Design the side plate for the stem of a robot base; each base has a left and a right one, 500 a year in all. Forklifts pick up the whole 800 kg station through these plates.

Datum: floor and front face of the base. The plate runs from the crossbar at 230 mm to the rear end at 1,590 mm, under a deck whose underside is 115 mm up. Cross walls leave two fork tunnels, 445 to 660 and 880 to 1,095 mm back. Forks are 150 × 50 mm. Each plate takes a quarter of the weight at each fork, 2 kN, doubled for jolts.

A pallet sensor sits on the outside, centred 362 mm back and 64 mm up. Its holder has four M5 screws at 84 × 64 mm, and a 28 mm wide nut behind it must pass inward. Plates should weigh at least 15 kg each, as ballast.

Lifting settles this plate. It is laser-cut from 20 mm S235, welded to the deck and painted with the base.

Both fork openings are notches from the lower edge, 215 mm wide to match the tunnels and 82 mm high. That leaves 32 mm over a 50 mm fork for driving in, and 33 mm of plate above. With 4 kN in mid-span, that strip alone sees 4,000 × 215/4 over 3,630 mm³, or 59 MPa, well below the 225 MPa at which S235 of this thickness yields. The welded deck helps further. The notches' upper corners have 3 mm radii.

The sensor's nut passes through a Ø36 hole, with four M5 threads round it. All holes go straight through, so one plate serves left and right. It weighs 19 kg.

The model, in FreeCAD:

```python
"""Stem side, drawn lying flat: x runs back from the base's front face, y up from the floor, and z through the plate."""

import FreeCAD as App
import Part
from FreeCAD import Vector

BASE_H = 135
BASE_L = 1590
CROSS_D = 230
PLATE = 20
WALL_H = BASE_H - PLATE
POCKETS_Y, POCKET_W, POCKET_H = (445, 880), 215, 82
SENSOR_SCREWS = (84, 64)
SENSOR_Z = 64
SENSOR_HOLE = 36
SIDE_SENSOR_Y = 362


def pocket(y):
    box = Part.makeBox(POCKET_W, POCKET_H, PLATE, Vector(y, 0, 0))
    corners = [
        e for e in box.Edges
        if abs(e.CenterOfMass.y - POCKET_H) < 1e-3 and abs(e.CenterOfMass.z - PLATE / 2) < 1e-3
    ]
    return box.makeFillet(3, corners)


def sensor_seat(x, z=SENSOR_Z):
    dx, dy = SENSOR_SCREWS
    holes = [Part.makeCylinder(SENSOR_HOLE / 2, PLATE, Vector(x, z, 0))]
    for i in (-0.5, 0.5):
        for k in (-0.5, 0.5):
            holes.append(Part.makeCylinder(5 / 2, PLATE, Vector(x + i * dx, z + k * dy, 0)))
    return holes


pockets = [pocket(y) for y in POCKETS_Y]
plate = Part.makeBox(BASE_L - CROSS_D, WALL_H, PLATE, Vector(CROSS_D, 0, 0))

result = plate.cut(pockets + sensor_seat(SIDE_SENSOR_Y)).removeSplitter()
Part.show(result)
```
